Two discs of 85 mm diameter and 3 mm thickness turn together on one axis, 9 mm apart, and need an upright tie at the front and another at the rear. Each tie is glued into radial slots 3.2 mm wide: the upper disc's runs from the rim in to radius 30, the lower disc's from the rim in to radius 37.5. The lower disc slides on a base, which the tie must not touch. A ring of 15 mm diameter stands on the upper disc round the axis. The discs carry a tower that tips them with up to 0.32 N m. The ties go in last, when both discs are already in place, and 40,000 are used each year.

Since the discs are already in place, the tie has to slide in from the rim. It is a plate of 3 mm plywood, routed, reaching from the rim 25 mm inward to radius 17.5, well clear of the ring.

A 3.2 mm slot, open toward the axis, straddles the upper disc and ends at radius 30, where the disc's own slot begins. The lower edge rests on the lower disc and so sets the 9 mm gap. At the rim a foot 5 mm long slides into that disc's slot. It is 2.6 mm deep in a 3 mm disc, so it stays 0.4 mm off the sliding face.

Above the upper disc the plate rises another 11 mm, which gives the slot a strong upper lip. Its top corners are rounded to 7 and 4 mm.

CAD program (CadQuery, mm):

```python
"""Disc connector, drawn lying flat: x is the radius from the discs' axis, y the height over the table, on which the 9 mm base lies."""

from math import cos, radians, sin
import cadquery as cq

PLY = 3  # sanded to 0.1
GLUE_SLOT = 3.2
GAP = 0.2  # the foot is shallower than its disc by twice this
RELIEF = 0.8
BASE_T = 9
DISC_D, DISC_GAP = 85, 9
DISC_Z = BASE_T + PLY + DISC_GAP  # underside of the upper disc
CONNECTOR_L, CONNECTOR_EAR, CONNECTOR_HALVING, CONNECTOR_FOOT = 25, 11, 30, 5


def along(point, length, angle):
    return (point[0] + length * cos(radians(angle)), point[1] + length * sin(radians(angle)))


def relieve(corner, angle):
    """The centre of the hole that clears a square inside corner whose open side lies toward angle."""
    return along(corner, RELIEF - 0.01, angle)


rim, inner, floor, top = DISC_D / 2, DISC_D / 2 - CONNECTOR_L, BASE_T + PLY, DISC_Z + PLY + CONNECTOR_EAR
foot = floor - (PLY - 2 * GAP)  # its foot stops short of the base
halving_y = DISC_Z + PLY / 2

connector = (
    cq.Workplane("XY")
    .polyline([
        (inner, floor),
        (rim - CONNECTOR_FOOT, floor),
        (rim - CONNECTOR_FOOT, foot),
        (rim, foot),
        (rim, top),
        (inner, top),
    ])
    .close()
    .extrude(PLY)
)
connector = connector.edges("|Z").edges(">(1, 1, 0)").fillet(7)
connector = connector.edges("|Z").edges(">(-1, 1, 0)").fillet(4)

# A halving slot, from the middle of its floor out toward the axis
notch = (
    cq.Workplane("XY")
    .center(CONNECTOR_HALVING - CONNECTOR_L / 2, halving_y)
    .rect(CONNECTOR_L, GLUE_SLOT)
    .extrude(PLY)
)
reliefs = (
    cq.Workplane("XY")
    .pushPoints([
        relieve((rim - CONNECTOR_FOOT, floor), -135),
        relieve((CONNECTOR_HALVING, halving_y - GLUE_SLOT / 2), 135),
        relieve((CONNECTOR_HALVING, halving_y + GLUE_SLOT / 2), -135),
    ])
    .circle(RELIEF)
    .extrude(PLY)
)

result = connector.cut(notch).cut(reliefs)
```
